- Holds one hub motor of a delivery robot and slides up and down with it. 600 a year.
- Datum: the axle's centre, in the carrier's middle plane.
- Axle: 16 mm, with two upright flats 14 apart. A cap from below holds it: 44 long fore and aft, 10 thick, holes for two M6 screws 30 apart.
- Two upright 12 mm rods, 50 ahead and 50 behind, each in a ball bushing 21 across and 57 long.
- A 25 mm coil spring round each rod presses down at 42 above the axle. A 19 mm rubber buffer inside it starts 45 above. The carrier may rise 3.
- Lower buffers, 28 across, have their tops 40 below. The carrier may drop 20.
- An anti-roll bar's bush, sleeve 7 by 10, enters from inboard, 31 behind and 10 below.
- The motor's cover begins 25 outboard.
- Loads: 295 N at the tyre, 50 outboard; 18 N m about the axle.

The flats must pass 18 N m. In a slot 14.1 wide and 30 long, that is 18,000 / 5.2 = 3.5 kN on about 116 mm², or 30 MPa on average and twice that at the flats' edges. Aluminium 6061-T6 bears that easily, so I saw the carrier from 30 mm flat bar and mill it.

The 30 mm leaves 4.5 mm of wall beside the 21 mm bushing bores. These are open below and end under a 5 mm shoulder, so the springs' push cannot reach the bushings. Seats 25.5 across and 3 deep centre the springs, and the buffers land in them after 3 mm.

The block is 65 high, from 20 below the axle to 45 above, which sets both ends of the travel. The cap's pocket ends half a millimetre above the axle's underside, so the cap clamps the axle and not the block. Its two M6 threads stand beside the slot.

The bar's 7 mm cross hole lies between pocket and bushing, with at least 4.5 mm on each side.

The model, in build123d:

```python
"""Wheel carrier. Runs on two rods in ball bushings, under the springs' seats; the slot takes the axle's flats. Its origin is on the axle."""

import math
from build123d import *

AXLE_Y, AXLE_Z = -20, 86
SIDE = Plane.YZ
REACH = 420
UP = (Align.CENTER, Align.CENTER, Align.MIN)
PITCH = {3: 0.5, 4: 0.7, 5: 0.8, 6: 1.0}
FLOOR_Z = 38
AXLE_D = 16
AXLE_FLATS = 14
CARRIER = (30, 136, 65)
CAP = (30, 44, 10)
CAP_SCREWS = 30
ROD_D, ROD_SPAN, BUSH_D, BUSH_L = 12, 100, 21, 57  # ball bushing LM12LUU
DROOP = 20
ROD_ROOM = 1
BUFFER_T = 8
CARRIER_Z, SPRING_SEAT = FLOOR_Z + BUFFER_T + DROOP, (25.5, 3)
SPRING_Z = CARRIER_Z + CARRIER[2] - SPRING_SEAT[1]
ROLL_BAR_Z = 76
ROLL_PIN_Y = 11
ROLL_BUSH = (7, 10)


def rounded_path(points, radii, closed):
    """Lines through the points, with an arc at each corner that has a radius."""
    ends, edges = [], []
    for k, (tip, radius) in enumerate(zip(points, radii)):
        a, b = (tip - points[k - 1]).normalized(), (points[(k + 1) % len(points)] - tip).normalized()
        half = math.atan2(a.cross(b).length, a.dot(b)) / 2
        leg = radius * math.tan(half) if radius else 0
        ends.append((tip - a * leg, tip + (b - a).normalized() * radius * (1 / math.cos(half) - 1) if leg > 1e-3 else None, tip + b * leg))
    for k, (start, middle, end) in enumerate(ends):
        edges += [Edge.make_three_point_arc(start, middle, end)] if middle is not None else []
        following = ends[(k + 1) % len(ends)][0]
        if (closed or k < len(ends) - 1) and (following - end).length > 1e-6:
            assert (following - end).dot(points[(k + 1) % len(points)] - points[k]) > 0, f"the radii at {points[k]} overlap"
            edges.append(Edge.make_line(end, following))
    return Wire(edges)


def outline(corners, grow=0.0):
    """A face through corners (u, v, radius), with its edges moved out by grow."""
    points, tips, radii = [Vector(c[0], c[1]) for c in corners], [], []
    way = math.copysign(1, sum(a.cross(b).Z for a, b in zip(points, points[1:] + points[:1])))
    for k, corner in enumerate(corners):
        a, b = (points[k] - points[k - 1]).normalized(), (points[(k + 1) % len(points)] - points[k]).normalized()
        tips.append(points[k] + Vector(a.Y + b.Y, -a.X - b.X) * (way * grow / (1 + a.dot(b))))
        radii.append(max(corner[2] + grow * way * math.copysign(1, a.cross(b).Z), 0) if corner[2] else 0)
    face = Face(rounded_path(tips, radii, True))
    return face if face.normal_at().Z > 0 else -face


def rectangle(width, height, radius=0.0, u=0.0, v=0.0):
    return outline([(u + s * width / 2, v + t * height / 2, radius) for s, t in ((-1, -1), (1, -1), (1, 1), (-1, 1))])


def disc(d, u=0.0, v=0.0):
    return Face(Wire.make_circle(d / 2, Plane((u, v, 0))))


def prism(plane, face, start=0.0, end=REACH):
    return Solid.extrude(plane.offset(start) * face, plane.z_dir * (end - start))


def at(x, y, z, up=(0, 0, 1), across=(1, 0, 0)):
    return Plane((x, y, z), x_dir=across, z_dir=up).location


def under(x, y, z):
    return at(x, y, z, (0, 0, -1))


def holes(d, points, plane=Plane.XY, start=-1.0, end=20.0):
    return [prism(plane, disc(d, u, v), start, end) for u, v in points]


def tapped(d, depth, place):
    """A blind tapped hole that goes down from the place, drilled three pitches deeper."""
    return place * Solid.make_cylinder(d / 2, depth, Plane((0, 0, -depth))).fuse(Solid.make_cylinder((d - PITCH[d]) / 2, depth + 3 * PITCH[d], Plane((0, 0, -depth - 3 * PITCH[d]))))


def block(width, depth, z0, z1, radius=0.0, x=0.0, y=0.0):
    return prism(Plane.XY, rectangle(width, depth, radius, x, y), z0, z1)


seat, low, high = -AXLE_D / 2 + 0.5, CARRIER_Z - AXLE_Z, SPRING_Z - AXLE_Z
rods = [(0, s * ROD_SPAN / 2) for s in (-1, 1)]
with BuildPart() as carrier:
    with Locations((0, 0, low)):
        Box(*CARRIER, align=UP)
    add(block(CARRIER[0] + 2, CAP[1] + 2, low, seat), mode=Mode.SUBTRACT)
    add(block(CARRIER[0] + 2, AXLE_FLATS + 0.1, seat - 1, AXLE_D / 2), mode=Mode.SUBTRACT)
    with Locations(*rods):
        Hole((ROD_D + ROD_ROOM) / 2)
    add(holes(BUSH_D, rods, start=low, end=low + BUSH_L) + holes(SPRING_SEAT[0], rods, start=high, end=high + SPRING_SEAT[1]), mode=Mode.SUBTRACT)
    add(holes(ROLL_BUSH[0], [(ROLL_PIN_Y - AXLE_Y, ROLL_BAR_Z - AXLE_Z)], SIDE, -CARRIER[0], CARRIER[0]), mode=Mode.SUBTRACT)
    add([tapped(6, 17, under(0, s * CAP_SCREWS / 2, seat)) for s in (-1, 1)], mode=Mode.SUBTRACT)

result = carrier.part
```
